A milling machine's sheet guard stands on the rim of a welded steel coolant tray. Its door opening has no lintel, so the side of the opening needs a support from inside. Measure inward from the guard's outer face and up from the rim's top.

- Rim: 3 mm plate with its outer face at 0; its lip runs 32 inward, 3 thick, top at 0. The wall's 2 mm foot flange lies on it, 25 deep.
- Tray floor: 114 below the rim's top.
- Opening's side: a 25 deep flange with two M5 studs pointing along the wall, 14 in, at heights 230 and 490. The wall is pushed on from outside after the tray is finished.
- Load: 300 N inward or outward at height 529.
- A 4 mm sensor lead passes 51 in and 41 below the rim's top.
- Coolant runs along the corner of rim and floor and must not be dammed.
- 120 a year.

The load acts in one plane, so a flat plate on edge does the job: 4 mm S235, laser-cut, welded to rim and floor with the tray, then powder-coated. It reaches 280 in at the floor and tapers to a 25 mm wide top at 510.

A notch lets the rim's lip and the wall's foot pass. Level with the notch's upper edge the plate is about 65 mm wide and most heavily stressed. There 300 N · 0.523 m = 157 N m gives 6 · 157,000 / (4 · 65²) = 56 MPa, far below the steel's 235.

The stud holes are slots 7 wide, open toward the wall, so the wall's studs slide in and the welded tray may be slightly out. Against an outward pull only the clamped nuts hold, which is to be tested. The lower corner is cut off 20 x 15 to let coolant through. A 14 mm hole takes a bush for the sensor lead.

CAD program (build123d, mm):

```python
"""Far side brace."""

import math
from build123d import *

RIGHT = (1, 0, 0)
BACK = (0, 1, 0)
ADD = Mode.ADD
CUT = Mode.SUBTRACT
SHEET, HEAVY = 2, 3                      # covers; tray and end walls
BASE_TOP = 435
TRAY_TOP = 561
BAND_LIP = 32
BOLT_IN = 14
DOOR_HALF = 455
SIDE_DOOR_Y = 935
FALL = 1.5
VALLEY_Z = BASE_TOP + HEAVY
BRACE_T, BRACE_HEEL, BRACE_STUD_ZS, BRACE_WAY = 4, 280, (230, 490), (51, -41)  # behind each door jamb
SPINDLE_Y = 1050
BUSH_HOLE = 14


def rods(points, way, d, length, mode=ADD):
    with Locations(*[Plane(p, z_dir=way).location for p in points]):
        Cylinder(d / 2, length, align=(Align.CENTER, Align.CENTER, Align.MIN), mode=mode)


def drill(points, way, d, depth):
    rods(points, way, d, depth, CUT)


def outline(points, radius=0):
    with BuildSketch() as shape:
        Polygon(*points, align=None)
        if radius:
            fillet(shape.vertices(), radius)
    return shape.sketch


def prism(plane, shape, length, mode=ADD):
    extrude(plane * shape, amount=length, dir=plane.z_dir, mode=mode)


def slots(plane, points, size, depth):
    with BuildSketch() as shape:
        with Locations(*points):
            SlotOverall(*size)
    prism(plane, shape.sketch, depth, CUT)


def along_x(x, z=0):
    """The plane across an axis at x: its sketch has y to the right and z up."""
    return Plane((x, 0, z), BACK, RIGHT)


def floor_z(away):
    return VALLEY_Z + away * math.tan(math.radians(FALL))


def jamb_brace(toe, heel):
    """A plate behind a jamb: y runs inward from the guard's outer face, z up from the rim's top. It is welded to rim and floor; toe and heel come in as distances from the line to which the floor falls."""
    toe, heel, top = floor_z(toe) - TRAY_TOP, floor_z(heel) - TRAY_TOP, BRACE_STUD_ZS[1] + 20
    drain = [(HEAVY, toe + 15), (HEAVY + 20, toe + (heel - toe) * (HEAVY + 20) / BRACE_HEEL)]
    round_lip = [(5, 6), (BAND_LIP + 2, 6), (BAND_LIP + 2, -7), (HEAVY, -7)]
    prism(along_x(0), outline([*drain, (BRACE_HEEL, heel), (BRACE_HEEL, heel + 25), (100, 0), (30, top), (5, top), *round_lip], 2), BRACE_T)
    slots(along_x(0), [(BOLT_IN - 6, z) for z in BRACE_STUD_ZS], (20, 7), BRACE_T)  # the jamb's studs slide in
    drill([(0, *BRACE_WAY)], RIGHT, BUSH_HOLE, BRACE_T)


away = SIDE_DOOR_Y - SPINDLE_Y + DOOR_HALF + SHEET + BRACE_T
with BuildPart() as brace:
    jamb_brace(away, away)

result = brace.part
```
